- One screw that does two jobs at each corner of an air cylinder: it holds an end cap to the barrel, and it offers an M6 thread for mounting the cylinder. M5 bolts must also be able to pass right through it.
- Datum: the bearing face in the cap, 7.7 mm below the cap's outer face, in a pocket 16.4 mm wide.
- Below the datum: a 10.5 mm hole through 6.8 mm of aluminium, then an M10 x 1 thread in the aluminium barrel, 17 mm deep.
- Brackets lie on the cap's outer face. Their M6 screws reach 12.8 mm below it and are tightened to 8 N m.
- Load: up to 0.75 kN along the screw at each end-stop blow, repeated for life.
- Indoor machines, -20 to 80 °C.
- 40,000 a year.

At 40,000 a year, heading and thread rolling beat turning from bar, which would cut over half of a 15.5 mm bar away along the shank. Boron steel 23MnB4 heads well and hardens to class 8.8; zinc plating follows.

The head is 7.7 mm high, so it ends flush and a bracket is clamped on solid metal. An 8 mm hexagon socket, 4 mm deep, drives it. The M6 thread starts at the socket's floor, so a bracket screw engages 12.8 - 4 = 8.8 mm. A 5.1 mm core hole runs right through for the M5 bolt.

The shank is 21 mm long and reaches 14.2 mm into the barrel. Between the M10 x 1 root and the M6 thread there is about 32 mm² of steel. Tightened to 15 N m the screw pulls about 7.5 kN, or 234 MPa, ten times the 0.75 kN blow, so the cap stays shut.

The model, in build123d:

```python
"""Collar screw. Hollow screw that closes the cylinder and carries its M6 mounting thread; the head bears on z = 0."""

from build123d import *

BREAK = 0.3  # broken edges and small lead-ins
POCKET_DEPTH = 7.7
HEAD_D, HEAD_H, HEAD_R = 15.5, POCKET_DEPTH, 1  # flush with the cap, so that a plate is clamped on solid metal
COLLAR_D, COLLAR_PITCH, COLLAR_L = 10, 1, 21  # M10 x 1, 15 N m
COLLAR_BLANK = COLLAR_D - 0.65 * COLLAR_PITCH
COLLAR_NECK = 1.5  # thread run-out
SOCKET_AF, SOCKET_DEPTH = 8, 4
MOUNT_D, MOUNT_CORE, MOUNT_L = 6, 5.1, 14  # M6 mounting thread; its core hole passes an M5 through bolt
UP, DOWN = (Align.CENTER, Align.CENTER, Align.MIN), (Align.CENTER, Align.CENTER, Align.MAX)


def half_section(*points):
    """A sketch of (radius, z) points, to revolve about z."""
    with BuildSketch(Plane.XZ) as sketch:
        Polygon(*points, align=None)
    return sketch.sketch


r, blank, tip = COLLAR_D / 2, COLLAR_BLANK / 2, 0.7 * COLLAR_PITCH
with BuildPart() as screw:
    Cylinder(HEAD_D / 2, HEAD_H, align=UP)
    fillet(screw.edges().sort_by(Axis.Z)[-1], HEAD_R)
    fillet(screw.edges().filter_by(GeomType.CIRCLE).sort_by(Axis.Z)[0], BREAK)
    revolve(half_section((0, 0), (blank, 0), (blank, -COLLAR_NECK), (r, -COLLAR_NECK), (r, tip - COLLAR_L), (r - tip, -COLLAR_L), (0, -COLLAR_L)), Axis.Z)
    with BuildSketch(Plane.XY.offset(HEAD_H)):
        RegularPolygon(SOCKET_AF / 2, 6, major_radius=False)
    extrude(amount=-SOCKET_DEPTH, mode=Mode.SUBTRACT)
    with Locations((0, 0, HEAD_H - SOCKET_DEPTH)):
        Cylinder(MOUNT_D / 2, MOUNT_L, align=DOWN, mode=Mode.SUBTRACT)
        Cylinder(MOUNT_CORE / 2, HEAD_H + COLLAR_L, align=DOWN, mode=Mode.SUBTRACT)

result = screw.part
```
